Connects a robot's hollow head to the servo that turns it. Datum: centre of the servo horn's upper face, y back, z up.
- Horn: 16 mm across, 3 mm proud of the servo case below. Four M2 threads on a 12 mm circle; screws may enter 3 mm. A washer, 17 mm across and 2 mm thick, is available.
- Servo case: two 1.6 mm holes in its top, at x = ±8, y = −7.5 when the head looks straight ahead.
- Face shell: two bosses end at y = −3, at x = ±16, z = 8.3. Each has a 4.6 mm spigot, 1.7 mm long, with a pilot for a 2 mm tapping screw that comes from behind.
- The face is printed, so the spacing of its bosses varies a little.
- Room: inside an egg-shaped shell, at least 28 mm in radius at the bosses' height.
- Load: about 80 g of shells, and 0.21 N m from the servo.
- The head must look straight ahead when the servo is at zero.
- Five needed a year.

A disc on the horn, a bar across it and two upright lugs are all this needs, sintered in PA12 with the horn's seat level.

The disc is 27 mm across. A recess 1.5 mm deep drops over the horn and centres it, and still leaves 1.5 mm above the servo case. The web over the horn is 3 mm. With the 2 mm washer, an M2 x 8 screw enters the horn by 3 mm, its limit. The washer keeps the screw heads from sinking into the nylon. At 6 mm radius the servo's 0.21 N m is 9 N a screw.

The lugs are 10 mm wide and 6 mm thick, each with a 2 mm web in the middle. The face's spigot enters from the front and the screw's head lies in the same counterbore at the back. One lug has round holes, the other has holes drawn out 0.4 mm each way sideways, so a small error in boss spacing does not bind.

Two 1.6 mm holes in the disc lie half a turn apart. Whichever way round the frame is fitted, one of them is over the servo case's hole at x = −8, and a 1.5 mm pin through both sets the head straight while the horn's screws are tightened.

The model, in CadQuery:

```python
"""Head frame. Turns with the pan horn; the face is screwed to its lugs. The origin is on the horn's axis, 29.7 mm below its upper face."""

import cadquery as cq

PLAY = 0.15  # a side, where a printed pocket takes a part
M2_CLEAR = 2.4
M2_CLOSE = 2.2  # ISO 273 fine, wherever a screw goes into a horn
HORN_D = 16
HORN_FACE = 14.5
HORN_CIRCLE = 12
CASE_HOLE_X = 8
NOSE_HOLE_Y = 7.5
HORN_HOLES = [(HORN_CIRCLE / 2, 0), (0, HORN_CIRCLE / 2), (-HORN_CIRCLE / 2, 0), (0, -HORN_CIRCLE / 2)]
HORN_WEB = 3
HORN_RECESS = 1.5
ZERO_HOLES, ZERO_HOLE_D = [(CASE_HOLE_X, NOSE_HOLE_Y), (-CASE_HOLE_X, -NOSE_HOLE_Y)], 1.6
HEAD_RISE = 26  # the origin's height above the nod axis, on which head and pan servo tilt
PAN_RISE = 41.2  # nod axis to the middle of the pan servo
HEAD_UPPER = (16, 38)
HEAD_SPIGOT_D = 4.6
LUG_T = 6
LUG_WEB = 2
LUG_W = 10
FRAME_W = 14
FRAME_Z = PAN_RISE + HORN_FACE - HEAD_RISE
SIDES = (-1, 1)


def lug(x, z):
    return (
        cq.Workplane("XZ")
        .moveTo(x - LUG_W / 2, FRAME_Z)
        .lineTo(x + LUG_W / 2, FRAME_Z)
        .lineTo(x + LUG_W / 2, z)
        .threePointArc((x, z + LUG_W / 2), (x - LUG_W / 2, z))
        .close()
        .extrude(LUG_T / 2, both=True)
    )


def holes(points, d, depth):
    top = cq.Workplane("XY", origin=(0, 0, FRAME_Z + HORN_WEB))
    return top.pushPoints(points).circle(d / 2).extrude(-depth)


x, z = HEAD_UPPER
bottom = FRAME_Z - HORN_RECESS
plate = cq.Workplane("XY", origin=(0, 0, bottom))
p = (
    plate.rect(2 * x + LUG_W + 1, FRAME_W)
    .extrude(HORN_WEB + HORN_RECESS)
    .edges("|Z")
    .fillet(2)
    .union(plate.circle(HORN_D / 2 + 5.5).extrude(HORN_WEB + HORN_RECESS))
    .union(lug(-x, z))
    .union(lug(x, z))
)

recess_r, lead_in = HORN_D / 2 + PLAY, 0.3
recess = (
    cq.Workplane("XZ")
    .polyline([
        (0, bottom),
        (recess_r + lead_in, bottom),
        (recess_r, bottom + lead_in),
        (recess_r, FRAME_Z),
        (0, FRAME_Z),
    ])
    .close()
    .revolve(360, (0, 0), (0, 1))
)
p = (
    p.cut(recess)
    .cut(holes(HORN_HOLES, M2_CLOSE, HORN_WEB))
    .cut(holes(ZERO_HOLES, ZERO_HOLE_D, HORN_WEB + HORN_RECESS))
)

# a hole and a slot take the face's spigots, from either side
for side in SIDES:
    for d, y in ((HEAD_SPIGOT_D + 2 * PLAY, side * LUG_WEB / 2), (M2_CLEAR, 0)):
        front = cq.Workplane("XZ", origin=(0, y, 0))
        p = p.cut(front.center(-x, z).circle(d / 2).extrude(-side * LUG_T / 2))
        p = p.cut(front.center(x, z).slot2D(2 * 0.4 + d, d).extrude(-side * LUG_T / 2))

result = p
```
